Design the driven gear of a 4 to 1 spur stage inside a rover's greased gearbox. Its pinion has 12 teeth of module 0.8, a 20 degree pressure angle, a profile shift of +0.4 and a face 6.5 mm long, on a shaft 24 mm away. The gear sits on a ground 7.025 mm shaft seat, between the end of another pinion and the housing wall, which are 6.5 mm apart. A parallel shaft 26 mm away has an 11.6 mm hub beside it. Peak torque is 1.8 N m, in both directions, at up to about 670 rpm. The yearly need is four.

Four times 12 gives 48 teeth. The pinion's +0.4 shift avoids undercut, and a shift of -0.4 here keeps the centres at 0.8 x 30 = 24 mm. The tip diameter becomes 39.36 mm, which clears the neighbouring hub by 0.5 mm. The teeth are thinned by 0.04 mm for backlash.

The face is 6 mm, so 0.5 mm stays free at the housing wall. Tooth force is 1.8 / 0.0192 = 94 N, light for a steel tooth of this size.

A key slot would weaken a 7 mm shaft, so the gear is pressed on. The 7 mm bore gives 0.025 mm of interference, which holds roughly ten times the peak torque at a friction of 0.12. Both ends of the bore have 0.2 mm lead-ins.

42CrMo4 is turned, hobbed and hardened, and the bore is ground last to keep that small interference true. The web stays solid.

The model, in build123d:

```python
"""Second wheel. It starts at z = 0.5, against the end of the other pinion; the housing wall is at z = 7."""

import math
from build123d import *

LEAD_IN = 0.3
STAGES = [(0.5, 12, 60), (0.8, 12, 48), (1, 12, 40)]
SHIFTS, BACKLASH = (0, 0.4, 0.4), 0.04  # each stage's shift goes onto its pinion and off its wheel; the first stage has none
GEAR_SEAT = 7
SECOND_WHEEL_Z = (0.5, 6.5)
DOWN = (Align.CENTER, Align.CENTER, Align.MAX)


def hole(d, depth, lead=LEAD_IN):
    """A hole down from each location, with a lead-in chamfer."""
    Cylinder(d / 2, depth, align=DOWN, mode=Mode.SUBTRACT)
    if lead:
        Cone(d / 2, d / 2 + lead, lead, align=DOWN, mode=Mode.SUBTRACT)


def facing(origin, way):
    return Plane(origin, z_dir=way).location


def tip_d(module, teeth, shift):
    return module * (teeth + 2 + 2 * shift)


def involute_teeth(module, teeth, shift):
    """A 20 degree spur gear's outline, with a tooth on +X."""
    pressure = math.radians(20)
    base, tip = module * teeth / 2 * math.cos(pressure), tip_d(module, teeth, shift) / 2
    root = tip - 2.25 * module
    half = (math.pi / 2 + 2 * shift * math.tan(pressure) - BACKLASH / module) / teeth + math.tan(pressure) - pressure
    start = max(base, root)

    def flank(r, tooth, way):
        roll = math.acos(min(base / r, 1))
        angle = 2 * math.pi * tooth / teeth + way * (half - math.tan(roll) + roll)
        return Vector(r * math.cos(angle), r * math.sin(angle))

    edges = []
    for k in range(teeth):
        for way in (-1, 1):
            edges.append(Edge.make_three_point_arc(*(flank(r, k, way) for r in (start, (start + tip) / 2, tip))))
            if root < base:
                edges.append(Edge.make_line(flank(root, k, way), flank(base, k, way)))
        edges += [Edge.make_line(flank(tip, k, -1), flank(tip, k, 1)), Edge.make_line(flank(root, k, 1), flank(root, k + 1, -1))]
    return Face(Wire(edges))


def teeth(stage, wheel, span):
    """The pinion or the wheel of a stage, between two heights."""
    module, *counts = STAGES[stage]
    extrude(Pos(0, 0, span[0]) * involute_teeth(module, counts[wheel], -SHIFTS[stage] if wheel else SHIFTS[stage]), span[1] - span[0], dir=(0, 0, 1))


stage = 1
wheel = 1
span = SECOND_WHEEL_Z
bore = GEAR_SEAT

with BuildPart() as gear:
    teeth(stage, wheel, span)
    with Locations((0, 0, span[1])):
        hole(bore, span[1] - span[0], 0.2)
    with Locations(facing((0, 0, span[0]), (0, 0, -1))):
        hole(bore, 1, 0.2)

result = gear.part
```
